Core and coils of a transformer, about 1330 kg, hang under the tank's cover at four points. Design the piece that joins the cover to an M20 rod at each point; that makes 2000 a year.

All heights are below the cover's underside, which is 6 mm S235. The core's clamp has its upper flange at 169. The rod stands up from it, held by a washer of 3 and a nut of 18. A lock nut of 10 jams against your piece from below. The rod needs at least 30 of thread in it, and 10 more for setting the height, since welded tanks differ in depth. A steel beam on the cover's underside passes with its face 18 from the rod's axis.

Lifting pulls 3.3 kN down. On the lorry, 1 g sideways puts 1.8 kN across the rod at the flange. The piece stands in oil at up to 100 °C.

Sideways load decides the shape. At the cover it gives 1.8 kN x 169 = 304 N·m. A bare M20 rod over that length would see about 640 MPa at its thread root. So a stout post reaches down as far as the nuts allow, and the rod bridges only the last 39, at about 150 MPa.

The post is 36 across, which brings it against the beam, so it can be welded there as well as to the cover. It is solid at the cover, with 4580 mm³, and sees 66 MPa. Of the 138 above the nuts it takes 130, which leaves 8 for setting them.

S235 bright bar welds well and already has the right diameter, so its outside needs no turning; the lathe faces, drills and taps it. The M20 thread is 42 deep: 30 for the rod and 12 for adjustment. The drilling goes on to 50 as run-out for the tap. A 1.5 chamfer finishes the free end.

CAD program (build123d, mm):

```python
"""Hanger boss. A post, welded to the cover and along its beam.
Drawn upside down: z = 0 is the cover's underside, and z runs down from it to the tapped end."""

from build123d import *

PITCH = {5: 0.8, 6: 1, 8: 1.25, 10: 1.5, 12: 1.75, 16: 2, 20: 2.5}  # ISO 261, coarse
CHAMFER = 1.5
BOSS_D, BOSS_H = 36, 130  # they reach down to the hangers' nuts, and brace core and coils against 1 g sideways
BOSS_TAPPED, BOSS_DRILLED = 42, 50
ON_FLOOR = (Align.CENTER, Align.CENTER, Align.MIN)

with BuildPart() as part:
    Cylinder(BOSS_D / 2, BOSS_H, align=ON_FLOOR)
    chamfer(part.edges().sort_by(Axis.Z)[-1], CHAMFER)
    with Locations((0, 0, BOSS_H)):
        Hole(20 / 2, BOSS_TAPPED)
        Hole((20 - PITCH[20]) / 2, BOSS_DRILLED)

result = part.part
```
